Design the screw that sets the radius of a tool slide on a boring head. It must drive the slide both outward and inward while staying in place itself.

- The slide has an M4 x 0.5 through thread, 8 mm long, with a 5 mm clearance hole beyond it.
- The head has a fixed wall 2 mm thick, slotted for a 4 mm shank. Behind it is a recess for a collar 9 mm across and 4 mm long.
- From the wall's recess side to the slide's threaded face is 2.75 mm at the smallest bore and 12.25 mm at the largest. Stops allow 0.75 mm more each way.
- Keep at least 4 mm of thread engaged everywhere.
- Axial load 400 N; a hand on the key can reach 4 Nm if the thread jams.
- The key is ISO 10664 size 20, from the recess side.
- Coolant and fine chips are present.
- 1,500 are needed a year.

Length comes first. With the slide at its outer stop the gap is 13 mm, so an 18 mm shank with a 0.5 mm tip chamfer leaves 4.5 mm engaged. At the inner stop the gap is still 2 mm, so the thread can run out 1 mm short of the head without the slide reaching it.

The head is a plain cylinder, 9 mm across and 4 mm long, that fills the recess and pushes on either face. It holds a six-lobe socket 2 mm deep, with a drilled pilot below for the broach's chips.

A jammed thread is the worst load: 16 x 4,000 / (π x 3.39³) = 520 MPa of shear in the thread's core. That calls for 42CrMo4 hardened to about 44 HRC. A 0.25 mm radius eases the corner under the head. The 400 N load adds only 44 MPa.

The screw is turned from bar, which suits a round part in this number, then broached, hardened and blackened.

The part in CadQuery (millimetres):

```python
"""Adjusting screw."""

from math import atan2, cos, degrees, hypot, radians, sin, sqrt, tan
import cadquery as cq

LOBES_A, LOBES_B, TIP_R = 3.95, 2.85, 0.4  # across the tips, across the flutes, the tips' radius
SOCKET_DEPTH, PILOT_DEPTH, DRILL_POINT = 2, 2.8, 140  # with room for the broach's chips
ADJ_D, ADJ_HEAD_D, ADJ_HEAD_L, ADJ_EDGE = 4, 9, 4, 0.2
ADJ_L = 18
ADJ_TIP = 0.5
ADJ_ROOT_R = 0.25


def point_length(d):
    return d / 2 / tan(radians(DRILL_POINT / 2))


def polar(radius, angle):
    return radius * cos(radians(angle)), radius * sin(radians(angle))


def six_lobes():
    """The socket's outline: six round tips, joined by hollow arcs."""
    a, b = LOBES_A / 2 - TIP_R, LOBES_B / 2
    flute_r = (a * a + b * b - sqrt(3) * a * b - TIP_R**2) / (2 * TIP_R - 2 * b + sqrt(3) * a)
    flute_x, flute_y = polar(b + flute_r, 30)
    share = TIP_R / (TIP_R + flute_r)
    meet_x, meet_y = a + (flute_x - a) * share, flute_y * share
    meet_r, meet_angle = hypot(meet_x, meet_y), degrees(atan2(meet_y, meet_x))
    lobes = cq.Workplane("XY").moveTo(*polar(meet_r, -meet_angle))
    for angle in range(0, 360, 60):
        lobes = (
            lobes
            .threePointArc(polar(LOBES_A / 2, angle), polar(meet_r, angle + meet_angle))
            .threePointArc(polar(b, angle + 30), polar(meet_r, angle + 60 - meet_angle))
        )
    return lobes.close()


def screw(profile):
    """A screw from its (radius, z) outline; the head's top is z = 0, the shank points to -z."""
    body = cq.Workplane("XZ").polyline([*profile, (0, 0)]).close().revolve(360, (0, 0, 0), (0, 1, 0))
    socket = six_lobes().extrude(-SOCKET_DEPTH)
    pilot = (
        cq.Workplane("XZ")
        .polyline([(0, -SOCKET_DEPTH), (LOBES_B / 2, -SOCKET_DEPTH), (LOBES_B / 2, -PILOT_DEPTH),
                   (0, -PILOT_DEPTH - point_length(LOBES_B))])
        .close()
        .revolve(360, (0, 0, 0), (0, 1, 0))
    )
    return body.cut(socket).cut(pilot)


r, head, under, tip = ADJ_D / 2, ADJ_HEAD_D / 2, -ADJ_HEAD_L, -ADJ_HEAD_L - ADJ_L
result = (
    screw([(0, tip), (r - ADJ_TIP, tip), (r, tip + ADJ_TIP), (r, under),
           (head - ADJ_EDGE, under), (head, under + ADJ_EDGE), (head, -ADJ_EDGE), (head - ADJ_EDGE, 0)])
    .edges(cq.selectors.BoxSelector((-r - 0.1, -r - 0.1, under - 0.1), (r + 0.1, r + 0.1, under + 0.1),
                                    boundingbox=True))
    .fillet(ADJ_ROOT_R)
)
```
